- Joins a removable drone leg to the frame, through the thin belly cover.
- Datum: the cover's outer face; distances run down the leg, which leans 23.5°.
- Frame: a block with an M14 x 1.5 thread, 15.6 mm deep, its face at −1.7 mm. The cover has a ø23 hole. A foam ring, ø33, 1.5 mm thick, seals it.
- Leg: a ø12 tube with a threaded end, M10 x 1.5. The end's shoulder, ø11.8 and 1.5 mm thick, seats at 20.5 mm, with the tube right below it, and the thread reaches from 16.5 mm up to 6 mm. Between thread and shoulder is a ø8 neck, on which an M3 screw can lock it.
- Hard landing: 160 N vertical at the foot, 330 mm down the leg.
- Fitted with a spanner. Wet grass, mud.
- 320 a year.

The foot stands 132 mm to the side of the joint, so a hard landing bends it with 160 N x 0.132 m = 21 N m. I turn the socket from 7075 and anodise it.

An M14 stud screws into the block until a 22 mm shoulder seats on it, through the cover's hole. The shoulder spreads the bending. Even if the 11.8 mm neck took all of it, 21 N m / 161 mm³ is 130 MPa.

A 34 mm flange stands 1.1 mm off the cover and squeezes the foam without crushing the sheet.

The leg's tube stands 12 mm deep in a 12.04 mm bore, which takes the bending, so the M10 thread behind it only holds the leg in. A cross hole at 18.5 mm puts the M3 screw on the leg's neck, not its thread. Two flats, 22 mm apart, take the spanner.

The part in FreeCAD (millimetres):

```python
"""Leg socket."""

import math
import FreeCAD as App
import Part
from FreeCAD import Vector

WALL = 1.5
LEG_SEAT = -WALL - 0.2
LEG_THREAD = 10
LEG_LOCK_Z = 18.5
LEG_STOP_Z = 20.5
LEG_FLATS, LEG_FLATS_Z = 22, 22  # for a spanner
LEG_SOCKET_OUT = [(6, -15), (7, -14), (7, -4.7), (5.9, -4.7), (5.9, LEG_SEAT), (11, LEG_SEAT), (11, 1.1), (17, 1.1), (17, 4), (13.5, 13), (13.5, 15), (11.5, 15), (11.5, 22),
                  (12.5, 22), (12.5, 25), (10.5, 25), (10.5, 27), (12, 27), (12, 30), (9, 34)]
LEG_SOCKET_IN = [(6.02, LEG_STOP_Z), (6.02, 33.5), (6.5, 34)]  # the tube itself stands in this bore, so the ferrule's thread isn't bent
LEG_SOCKET_TAP = 17
PITCHES = {2.5: 0.45, 3: 0.5, 4: 0.7, 5: 0.8, 10: 1.5, 14: 1.5}


def tan(degrees):
    return math.tan(math.radians(degrees))


def turned(outside):
    """A profile revolved about Z; it is solid."""
    back = [(0, z) for r, z in (outside[-1], outside[0]) if r]
    points = [Vector(r, 0, z) for r, z in outside + back]
    face = Part.Face(Part.makePolygon(points + points[:1]))
    return face.revolve(Vector(0, 0, 0), Vector(0, 0, 1), 360)


def drill_depth(d, depth):
    return depth + 2 * PITCHES[d]


def tapped(d, depth):
    """A blind tapped hole down from z = 0, with its core hole and drill point."""
    core, deep = (d - PITCHES[d]) / 2, drill_depth(d, depth)
    return turned([(0, -deep - core / tan(59)), (core, -deep), (core, -depth), (d / 2, -depth), (d / 2, 1)])


def make_leg_socket():
    socket = turned(LEG_SOCKET_OUT)
    socket = socket.cut(turned(LEG_SOCKET_IN))
    socket = socket.cut(tapped(LEG_THREAD, LEG_SOCKET_TAP).translated(Vector(0, 0, LEG_STOP_Z)))
    for y in (LEG_FLATS / 2, -LEG_FLATS / 2 - 4):
        socket = socket.cut(Part.makeBox(30, 4, 20, Vector(-15, y, LEG_FLATS_Z)))
    socket = socket.cut(Part.makeCylinder(1.5, 20, Vector(0, 0, LEG_LOCK_Z), Vector(1, 0, 0)))
    return socket.removeSplitter()


result = make_leg_socket()
Part.show(result)
```
